- This is the single point by which a 400 kg underwater robot hangs from a crane while it is launched.
- It takes a 5/8 in bow shackle: 19 mm pin, 27 mm between the jaws, with the pin lying across the deck.
- It stands on a flat aluminium deck, 19 mm thick and 64 mm wide, on top of the hull.
- Along the deck's centre line, measured from the axis of a marker unit, the space from 35 to 101 mm is free. Cable glands begin beyond it.
- Allow twice the weight for jerks, and a rope that leans 15° to either side, across the deck.
- Borated water, regularly washed down. Two are needed each year.

Twice 400 kg is 7.8 kN. A plain plate eye, laser cut from 12.7 mm 6061-T6 and welded to the deck, carries that without machining. It leaves 14 mm of play between the shackle's jaws.

The hole is 22 mm for the 19 mm pin, and its centre is 34 mm above the deck. Round it the plate is 48 mm wide, so beside the hole 26 x 12.7 mm carries the load at 24 MPa.

The foot decides the thickness. A rope leaning 15° across the plate pulls sideways with 2.0 kN at 34 mm, which bends the 48 x 12.7 mm foot to 53 MPa. The straight pull adds 12 MPa. That makes 66 MPa, against about 110 MPa at which this alloy yields beside a weld.

The top is a half circle about the hole, so no corner stands out to catch a line. The 48 mm width leaves some room to weld at both ends of the 66 mm space.

CAD program (FreeCAD, mm):

```python
"""Lifting lug, drawn lying flat: x runs along the deck, away from the marker, y up from the deck, and z through the plate. x = 0 is the middle of the foot, 67 mm from the marker's axis."""

import FreeCAD as App
import Part
from FreeCAD import Vector

PLATE_13 = 12.7
LIFT_W = 48
LIFT_RISE = 34
LIFT_HOLE = 22

foot_left = Vector(-LIFT_W / 2, 0, 0)
foot_right = Vector(LIFT_W / 2, 0, 0)
top_right = Vector(LIFT_W / 2, LIFT_RISE, 0)
crown = Vector(0, LIFT_RISE + LIFT_W / 2, 0)
top_left = Vector(-LIFT_W / 2, LIFT_RISE, 0)

outline = Part.Wire([
    Part.LineSegment(foot_left, foot_right).toShape(),
    Part.LineSegment(foot_right, top_right).toShape(),
    Part.Arc(top_right, crown, top_left).toShape(),
    Part.LineSegment(top_left, foot_left).toShape(),
])
lug = Part.Face(outline).extrude(Vector(0, 0, PLATE_13))
lug = lug.cut(Part.makeCylinder(LIFT_HOLE / 2, PLATE_13, Vector(0, LIFT_RISE, 0)))

result = lug
Part.show(result)
```
